- Carries a PTFE welding shoe, and lets it rise and fall 8 mm on a hot die.
- Datum: the centre of the shoe's top face, which seats under this part; z points up.
- Shoe: 40 mm in x, 56 mm in y, with M4 screws on a 30 mm square.
- Die: a round nose of 19.94 mm. With the shoe at its lowest, the nose ends at z = 9, and a shoulder that stops the upward travel is at z = 28.
- Two shoulder screws, 6 mm, hang at x = ±27. Their heads, 10 mm wide and 4.5 mm high, stop the downward travel at z = 10.
- A spring 9.6 mm wide round each screw presses down; together they give 70 to 90 N.
- The die is at 230 °C. A little melt creeps out round its tip, and must not reach the sliding fit.
- Ten are needed each year.

Guiding on a hot die rules out plastic, and the load is small, so I take 6061 aluminium, which is light and quick to drill. A piece of flat bar is sawn to 68 × 45 × 20 mm, and drilled and slotted on the mill.

The 20 mm height leaves 8 mm under the die's shoulder, which is the travel. The centre bore is reamed to 20 mm and guides on about 10 mm of the nose at the lowest point, more as the shoe rises.

The shoulder screws pass through 6.6 mm holes, so the die alone does the guiding. Pockets 11 mm wide and 10 mm deep take their heads from below.

A slot 4 mm wide and 5 mm deep, milled right across the underside in y, lets stray melt out. At mid-travel the nose ends level with the slot's top; higher up it begins to cover it, but at the top of the travel it ends 1 mm above the underside, so the slot's lowest 1 mm stays open. A 4 mm cross hole, 3 mm above the underside, is quicker to make, but its lower edge is 1 mm up too: at the top of the travel the nose shuts it, and melt caught there is pressed up into the sliding fit.

The model, in CadQuery:

```python
"""Shoe base."""

import cadquery as cq

CLEAR = {3: 3.4, 4: 4.5, 5: 5.5, 6: 6.6, 8: 9, 10: 11}  # clearance holes
SHOE_SCREWS = (30, 30)
SHOE_BASE = (68, 45, 20)
SHOE_ROD_X = 27
SHOE_SINK = 10
SHOE_ROD_D = 6
SHOE_ROD_HEAD = (10, 4.5)
DIE_NOSE = 20
WEEP_W = 4
WEEP_DEEP = 5  # the die's nose comes down to 1 mm above the underside, and leaves the rest open
LOW = (True, True, False)

weep = cq.Workplane("XY").box(WEEP_W, SHOE_BASE[1], WEEP_DEEP, centered=LOW)

base = (
    cq.Workplane("XY")
    .box(*SHOE_BASE, centered=LOW)
    .faces(">Z")
    .workplane(origin=(0, 0, 0))
    .hole(DIE_NOSE)
    .cut(weep)  # what creeps past the die's tip comes out here
    .faces(">Z")
    .workplane(origin=(0, 0, 0))
    .rect(*SHOE_SCREWS, forConstruction=True)
    .vertices()
    .hole(CLEAR[4])
    .faces("<Z")
    .workplane(origin=(0, 0, 0))
    .pushPoints([(-SHOE_ROD_X, 0), (SHOE_ROD_X, 0)])
    .cboreHole(CLEAR[SHOE_ROD_D], SHOE_ROD_HEAD[0] + 1, SHOE_SINK)
)

result = base
```
